An open rack frame has two side channels that must stay parallel while a carriage slides between them. I need the tie across their rear ends, one on top and one below, so 4,000 a year.

Measure from the middle of the channels' rear edge, on the outer face of their flanges.

- The channels' outside faces are 221 mm either side of centre. Their flanges reach in to 208 mm.
- There is 1.9 mm of room outside the flanges before the next unit in the rack.
- The carriage's runners pass out through the rear, from 210.5 to 219 mm off centre, starting 2 mm inside the datum face.
- Near the tie, the rest of the carriage stops 27 mm ahead of the rear edge.

Fitters will lift the empty kit by the middle of one tie: 18 N. It must not bend. Hands touch it, and the cabinets are dry.

With 1.9 mm of room outside the flanges, the tie has to be thin there: 1.5 mm S235, laser cut, 18.5 mm wide. A flat strip is too weak. 18 N at the middle of 442 mm gives 1,990 Nmm, or about 287 MPa with hinged ends, above the 235 MPa yield.

One brake bend adds an inward lip, 8.5 mm high over all, and brings mid-span down to less than 100 MPa. The lip is 415 mm long, so it fits between the flanges with 0.5 mm at each end and clears the runners by 3 mm. A 1.5 mm relief at each end lets the bend stop cleanly.

The strip is cut to 442 mm, flush with the channels' outside faces, so its length sets the frame's width in the welding fixture. A small nib at the front of each lap melts into the tack weld. The rear corners are rounded to 5 mm for hands.

The model, in build123d:

```python
"""Rear brace. Origin: middle of the rear edge, on the brace's own outer face,
1.5 mm outside the brief's datum on the flanges. The lip points to +z, inward."""

from build123d import *

T = 1.5
BEND_R = 1.5
OUTER_R = BEND_R + T
RELIEF = 1.5
CORNER_R = 5
TIP_R = 2
FRAME_W = 442  # over the channels' outside faces
BRACE_L = FRAME_W  # its ends and the webs lie on the same stops for welding, so its cut length sets the width
BRACE_W = 18.5
LIP_H = 8.5  # the upper brace's lip points down
LIP_L = 415
TACK_D, TACK_SPAN = 4, 427
SIDES = (-1, 1)


def bent_section(points, t=T, r=BEND_R):
    """Section of bent sheet, from the corners of its middle line."""
    with BuildLine() as middle:
        FilletPolyline(points, radius=r + t / 2)
    left, right = (middle.wire().offset_2d(t / 2, side=side, closed=False) for side in (Side.LEFT, Side.RIGHT))
    with BuildSketch() as section:
        with BuildLine():
            add([left, right])
            for end in (points[0], points[-1]):
                Line(*[skin.vertices().sort_by_distance(end)[0] for skin in (left, right)])
        make_face()
    return section.sketch


angle = bent_section([(-BRACE_W, T / 2), (-T / 2, T / 2), (-T / 2, LIP_H)])
with BuildPart() as brace:
    # Strip, cut back for the lip; a relief at each end of the lip
    with BuildSketch() as strip:
        Rectangle(BRACE_L, BRACE_W, align=(Align.CENTER, Align.MAX))
        fillet(strip.vertices().group_by(Axis.Y)[-1], CORNER_R)
        Rectangle(LIP_L, 2 * OUTER_R, mode=Mode.SUBTRACT)
        with GridLocations(LIP_L + RELIEF, 0, 2, 1):
            SlotCenterToCenter(2 * OUTER_R, RELIEF, rotation=90, mode=Mode.SUBTRACT)
        # A nib on each lap, which the torch fuses into the front tack
        with Locations([(s * TACK_SPAN / 2, -BRACE_W) for s in SIDES]):
            Circle(TACK_D / 2)
    extrude(amount=T)
    # Lip
    with BuildSketch(Plane.YZ):
        add(angle)
    extrude(amount=LIP_L / 2, both=True)
    fillet(brace.edges().filter_by(Axis.Y).group_by(Axis.Z)[-1], TIP_R)

result = brace.part
```
